- Front cover of a mobile robot's head, framing a display.
- Datum: centre of the display, in the plane of the head's upright front flange; forward is positive, x runs to the right as seen from the front, and z up.
- Two 16 mm posts, 60.5 long, stand forward from the flange at x ±106, z −34, and are bonded to the cover.
- The head's top cover butts in the flange plane, 297 wide at z 3 and narrowing evenly to 290 at its top, z 68. The flange reaches down to z −67, where it is 220 wide.
- Display: lit area 138 × 78, in a bonded frame of 190 × 104.
- Camera: 7 mm, at x −83, z −16.
- On top stand two lamp lugs: leads at x ±106, 16 forward, each with a 5.7 mm peg 10 to either side.
- Between them the head's hollow crest, 148 wide and bonded to the top cover, reaches 39 forward over this one; its rim is level at z 68.1.
- UV-C light close by; wiped often.
- 24 a year.

This is a shallow open shell seen from the front, needed two dozen times a year. Vacuum forming over one tool suits that, and ASA bears the lamps' light better than ABS, though UV-C yellows its surface and makes it brittle in time.

The tool pulls forward, so all sides have 3° of draft and the edges are 6 mm round. The formed wall is 2.5 thick; with posts of 60.5 the front stands 63 ahead of the flange. The sheet must be thicker: the 380 cm² within the rim stretch to about 840, so a sheet of 2.5 would come out at 1.1 on average, and one of 6 at 2.7. The rim is trimmed 0.1 short of the joint for the glue. Two sloping facets narrow the chin to the flange's lower width, and the front stays flat over the whole 190 × 104 frame.

The sides also lean in with the top cover's, from ±148.5 at z 3 to ±145.1 at z 68. Upright sides at ±147.5 would stand 2.1 proud near the upper corners, and only 0.4 of the 2.5 walls would meet there. The top's draft leaves a gap of 2.1 under the toe of the crest, where dirt would gather. The crest's designer is asked to trim its rim to that slope, up to 2.3 lower; its toe then reaches 44 forward.

Openings are cut after forming, because a hole in the sheet would let the vacuum out. The window is routed to 138 × 78, the size of the lit area; its corners are 3 mm round, and hide 1.2 of each corner of the picture. The camera's hole is 7.1. On top each lug gets a 10 mm hole for its lead between two of 6 for its pegs.

The model, in build123d:

```python
"""Face. x and z run as in the brief, but y runs rearward: the flange's plane is y = -197, and the display's centre lies at z = 1429."""

import functools
import math
from collections import namedtuple
from build123d import *

WALL = 2.5  # vacuum-formed covers; all are ASA, which bears the lamps' light better than ABS
BOND = 0.1  # glue line at a trimmed rim, and on the side of a cover that the tool doesn't form
DRAFT = 3
LEAN = math.tan(math.radians(DRAFT))
PAST = 45  # a skin runs on this far past its trim line
REACH = 3000
HEAD_X, HEAD_Y, HEAD_Z, JAW, JAW_Y = 147, (-260, 217), (1432, 1497), (113, 1360), -197
SCREEN, SCREEN_Z, CAMERA_AT, CAMERA_D = (138, 78), 1429, (-83, 1413), 7
LAMP_GAP = 386
HEAD_LAMP = (106, -13)
LEAD_AT = 7
LEAD_D = 10
PEG_HOLE = 6
PEG_PITCH = 20


def both(*half):
    """An outline that is symmetric about its second axis, from its right half."""
    return [*half, *((-p[0], *p[1:]) for p in reversed(half) if p[0])]


def lump(radius, inset, *outlines, facets=()):
    """What its outlines (plane, corners) have in common, less its facets (three points each), with round edges.
    A corner's third number is its radius. inset shrinks it all round."""
    with BuildPart() as body:
        for k, (plane, corners) in enumerate(outlines):
            with BuildSketch(plane) as sketch:
                Polygon(*[p[:2] for p in corners], align=None)
                offset(amount=-radius, kind=Kind.INTERSECTION)
                for p in (p for p in corners if len(p) > 2):
                    fillet(sketch.vertices().sort_by_distance((*p[:2], 0))[0], p[2] - radius)
            extrude(amount=REACH, both=True, mode=Mode.INTERSECT if k else Mode.ADD)
        middle = body.part.center()
        for a, b, c in (map(Vector, facet) for facet in facets):
            normal = (b - a).cross(c - a).normalized()
            normal *= math.copysign(1, normal.dot(a - middle))
            split(bisect_by=Plane(a - normal * radius, z_dir=normal), keep=Keep.BOTTOM)
        offset(amount=radius - inset)
    return body.part


def twin(axis, *facets):
    """Facets and their mirror images across that axis."""
    return [[tuple(v * (side if k == axis else 1) for k, v in enumerate(p)) for p in facet] for facet in facets for side in (1, -1)]


def block(x, y, z, mode=Mode.ADD):
    """A box between two values on each axis."""
    with Locations((min(x), min(y), min(z))):
        return Box(*(abs(b - a) for a, b in (x, y, z)), align=Align.MIN, mode=mode)


def pm(v):
    return -v, v


ALL = pm(REACH)


def formed(skin, x=ALL, y=ALL, z=ALL, wall=WALL):
    """A cover: its skin, hollowed to one wall and trimmed."""
    with BuildPart() as cover:
        add(skin(0))
        add(skin(wall), mode=Mode.SUBTRACT)
        block(x, y, z, Mode.INTERSECT)
    return cover.part


def rising(half, z0, z1, draft=DRAFT):
    """A drafted section that is half wide at its rim z0, and ends at z1."""
    lean = math.tan(math.radians(draft)) * (1 if z1 > z0 else -1)
    low = z0 - math.copysign(PAST, z1 - z0)
    return both((half - lean * (low - z0), low), (half - lean * (z1 - z0), z1))


def leaning(a, b, z0, z1):
    """The same between a and b."""
    return [((a + b) / 2 + u, z) for u, z in rising((b - a) / 2, z0, z1)]


UP = (0, 0, 1)
OUT = (1, 0, 0)
AFT = (0, 1, 0)
PITCH = {3: 0.5, 4: 0.7, 5: 0.8, 6: 1}
LEAD_IN = 0.5
Bore = namedtuple("Bore", "kind d depth at along")


def bores(kind, d, depth, along, *points):
    """kind: through, sunk (through, for a flush rivet nut), blind, tap, blind tap (depth of the thread), ream, blind ream, seat (bored, flat floor) or recess (milled)."""
    return [Bore(kind, d, depth, tuple(at), along) for at in points]


def drill_point(d):
    return d / 2 / math.tan(math.radians(59))


def drilled(holes):
    """Cuts the holes from the part in hand."""
    cutters = []
    for hole in holes:
        r, z = hole.d / 2, hole.depth
        mouth = [(0, 0), (r + LEAD_IN, 0), (r, LEAD_IN)] if hole.kind in ("sunk", "ream", "blind ream", "seat") else [(0, 0), (r, 0)]
        if hole.kind == "blind tap":
            core, floor = hole.d - PITCH[hole.d], z + 3 * PITCH[hole.d]
            end = [(core / 2, z), (core / 2, floor), (0, floor + drill_point(core))]
        else:
            end = [(0, z + drill_point(hole.d) * (hole.kind in ("blind", "blind ream")))]
        section = Face(Wire.make_polygon([(u, 0, w) for u, w in (*mouth, (r, z), *end)]))
        cutters.append(Plane(hole.at, z_dir=hole.along) * Solid.revolve(section, 360, Axis.Z))
    for cutter in cutters:
        add(cutter, mode=Mode.SUBTRACT)


def rounded(corners, radius, mode=Mode.ADD):
    with BuildSketch() as outline:
        Polygon(*corners, align=None)
        fillet(outline.vertices(), radius)
    return add(outline.sketch, mode=mode)


@functools.cache
def face_skin(inset):
    chin = ((JAW[0], JAW_Y, JAW[1]), (HEAD_X, JAW_Y, HEAD_Z[0] - 3), (JAW[0] - 2.4, HEAD_Y[0], JAW[1] + 2.8))
    side = [(y, z) for z, y in leaning(JAW[1] - 1, HEAD_Z[1], JAW_Y, HEAD_Y[0])]
    half, (low, top) = HEAD_X + 1.5, HEAD_Z  # the top cover's, whose sides the cheeks meet at the joint
    cheek = ((half, JAW_Y, low), (half - LEAN * (top - low), JAW_Y, top), (half - LEAN * (JAW_Y - HEAD_Y[0]), HEAD_Y[0], low))
    # the first outline is wide, and the cheeks trim it
    return lump(6, inset, (Plane.XY, rising(HEAD_X + 20, JAW_Y, HEAD_Y[0])), (Plane.YZ, side), facets=twin(0, chin, cheek))


def routed(cover, *cuts, holes=()):
    """A formed cover less its cuts: (plane, sketch, from, to along the plane's normal)."""
    with BuildPart() as part:
        add(cover)
        for plane, sketch, a, b in cuts:
            extrude(plane.offset(a) * sketch, amount=b - a, dir=plane.z_dir, mode=Mode.SUBTRACT)
        drilled(holes)
    return part.part


def outline(corners, radius):
    with BuildSketch() as sketch:
        rounded(corners, radius)
    return sketch.sketch


def window(x, y, radius):
    return outline([(x[0], y[0]), (x[1], y[0]), (x[1], y[1]), (x[0], y[1])], radius)


FACE_HOLES = bores("through", CAMERA_D + 0.1, WALL, AFT, (CAMERA_AT[0], HEAD_Y[0], CAMERA_AT[1]))


def lug_holes(face, out, across):
    """In a cover, under the lug whose lead leaves it at face: the lead's hole, and one on each side for the pegs."""
    start, aside = Vector(face) + Vector(out) / 2, Vector(across) * PEG_PITCH / 2
    return [*bores("through", LEAD_D, WALL + 1.5, tuple(-Vector(out)), start), *bores("through", PEG_HOLE, WALL + 1.5, tuple(-Vector(out)), start - aside, start + aside)]


def lead_ends(middle):
    return [middle + way * (LAMP_GAP / 2 + LEAD_AT) for way in (-1, 1)]


FACE_HOLES += [hole for x in pm(HEAD_LAMP[0]) for hole in lug_holes((x, lead_ends(HEAD_LAMP[1])[0], HEAD_Z[1] - 0.8), UP, OUT)]


def screen_window():
    return window(pm(SCREEN[0] / 2), (SCREEN_Z - SCREEN[1] / 2, SCREEN_Z + SCREEN[1] / 2), 3)


result = routed(formed(face_skin, y=(-REACH, JAW_Y - BOND)), (Plane.XZ, screen_window(), 0, REACH), holes=FACE_HOLES)
```
